This part carries the striker of a fuse link in the link's end cap, guides its pin and stops it. Depths run inwards from the end face.

The cap has a recess 33 mm across and 5 mm deep, with corner radii of 2.5 mm at its mouth and 1.5 mm at its floor, and a 28 mm hole beyond. The part is soft-soldered there. The pin is 14.9 mm across and slides outwards on the axis; its collar, 18.6 mm across, must stop at 10 mm depth. After soldering, an O-ring of 1.5 mm cord goes in from outside on the pin. It sits on a 12.4 mm diameter, centred at 2.3 mm depth, and must be free within 2 mm of travel.

A housing with a 19 mm bore and 0.5 mm wall comes up to 5 mm depth. It will be held by a bead rolled at 7.5 mm depth, 2.5 mm wide and 0.5 mm deep. On release it pulls inwards with 82 N, and the pin lands with up to 1.5 J.

Every surface here is round and the running fit matters, so the guide is turned from free-cutting brass in one chucking and tinned for its solder.

The flange is 32.9 mm across and 5 mm thick, with 0.05 mm a side for solder along the 1 mm where the recess's wall is straight. Its 1 mm chamfer takes away most of the corner that would ride on the recess's radius; the guide still stands about 0.1 mm proud.

Behind the flange an 18.9 mm spigot runs to 10 mm depth, where its face stops the collar. A V-groove at 7.5 mm, 17.9 mm across at its root, takes the housing's bead and leaves 1.5 mm of wall.

The bore is 15 mm, 0.1 mm over the pin, and squeezes the O-ring to 1.3 mm. At the outer face it opens to 16 mm, wider than the ring's 15.4 mm, and tapers in over 1.4 mm. This leads the ring in, and lets it go again within 2 mm.

CAD program (CadQuery, mm):

```python
"""Striker guide."""

from math import hypot
import cadquery as cq

RECESS_D, RECESS_H, SOLDER_GAP = 33, 5, 0.05  # the end cap's recess, and the gap a side for solder
PIN_D = 15
CHAMFER = 0.3
GUIDE_L, GUIDE_SEAT_D, GUIDE_CHAMFER = 10, 18.9, 1
CRIMP_AT, CRIMP_W, CRIMP_H = 7.5, 2.5, 0.5  # bead that locks the housing on the guide
HOUSING_BORE = 19
HOUSING_T = 0.5
LEAD_IN_R = 0.5
LEAD_IN_L = 1.4


def guide_outline():
    """(r, z) of the outside, from the end face to the face that stops the pin. The housing's rim stops on the flange."""
    flange, seat = RECESS_D / 2 - SOLDER_GAP, GUIDE_SEAT_D / 2
    slope = 2 * CRIMP_H / CRIMP_W
    root = HOUSING_BORE / 2 + HOUSING_T - CRIMP_H - HOUSING_T * hypot(1, slope)
    half = (seat - root) / slope
    return [(flange, 0), (flange, RECESS_H - GUIDE_CHAMFER), (flange - GUIDE_CHAMFER, RECESS_H), (seat, RECESS_H),
            (seat, CRIMP_AT - half), (root, CRIMP_AT), (seat, CRIMP_AT + half), (seat, GUIDE_L - CHAMFER), (seat - CHAMFER, GUIDE_L)]


bore = PIN_D / 2
result = (
    cq.Workplane("XZ")
    .polyline([(bore, LEAD_IN_L), (bore + LEAD_IN_R, 0), *guide_outline(), (bore + CHAMFER, GUIDE_L), (bore, GUIDE_L - CHAMFER)])
    .close()
    .revolve(360, (0, 0, 0), (0, 1, 0))
)
```
